The two rear legs of a drone's landing gear need a level tie between them. It also balances the two spray booms, which are held by the same clamps.

Everything is symmetrical about the centreline. At the tie's height the legs' axes are 334.3 mm out on each side. They are 35 mm tubes that lean by 13° from square to the tie, and the tie must not touch them. Each clamp grips a round of 25 mm diameter and reaches 72 mm inboard of its leg's axis. An M5 bolt crosses it 42 mm inboard of that axis; both bolts are parallel.

In a hard landing the legs spread with about 750 N, and the booms bend the tie by about 30 N m. Pesticide drips on it all day. One per aircraft, 300 a year.

The clamps want a 25 mm round, and the loads are bending and a light pull, so a plain tube does the job. 6061-T6 tube, 25 × 1.5 mm, is sawn to 617 mm and cross-drilled in a jig, which keeps the two holes parallel and 584.6 mm apart. It is anodised after drilling, since pesticide would pit the bare metal.

Bending gives 30,000 / 614 mm³ = 49 MPa. At a bolt hole, even if it lay in the most strained fibre, 445 mm³ are left and the stress is 67 MPa. The pull of 750 N over 111 mm² adds 7 MPa. A thinner wall would carry this too, but would bear less well on the bolts.

The ends stop 26 mm short of the legs' axes. With the lean, the leg's surface comes to within 21 mm of its axis at the tube's edge, so about 5 mm stays free. The 5.1 mm holes fit the M5 bolts closely, so the tie can't creep in its clamps.

The model, in FreeCAD:

```python
"""Boom centre tube."""

import FreeCAD as App
import Part
from FreeCAD import Vector

SIDE_X = 193
LEG_D = 35
LEG_TOP = 784
SKID_X = 385
SKID_Z = LEG_D / 2
BRACE_D = 25
BRACE_WALL = 1.5
BRACE_SHORT = 26
KEY_X = 42
KEY_HOLE = 5.1
BOOM_Z = 220
X = Vector(1, 0, 0)
Z = Vector(0, 0, 1)
BOTH = (-1, 1)


def rod(at, way, d, length):
    return Part.makeCylinder(d / 2, length, at, way)


def cross_hole(at, way, d, reach=60):
    return rod(at - way * reach, way, d, 2 * reach)


def tube(d, wall, length, holes=()):
    """A tube along x from 0, with cross holes (x, direction, d)."""
    part = rod(Vector(0, 0, 0), X, d, length)
    part = part.cut(rod(Vector(0, 0, 0), X, d - 2 * wall, length))
    for x, way, size in holes:
        part = part.cut(cross_hole(Vector(x, 0, 0), way, size))
    return part


def leg_x(z):
    return SKID_X + (SIDE_X - SKID_X) * (z - SKID_Z) / (LEG_TOP - SKID_Z)


brace_length = round(2 * (leg_x(BOOM_Z) - BRACE_SHORT))

key = leg_x(BOOM_Z) - KEY_X

result = tube(BRACE_D, BRACE_WALL, brace_length, [(brace_length / 2 + side * key, Z, KEY_HOLE) for side in BOTH])
Part.show(result)
```
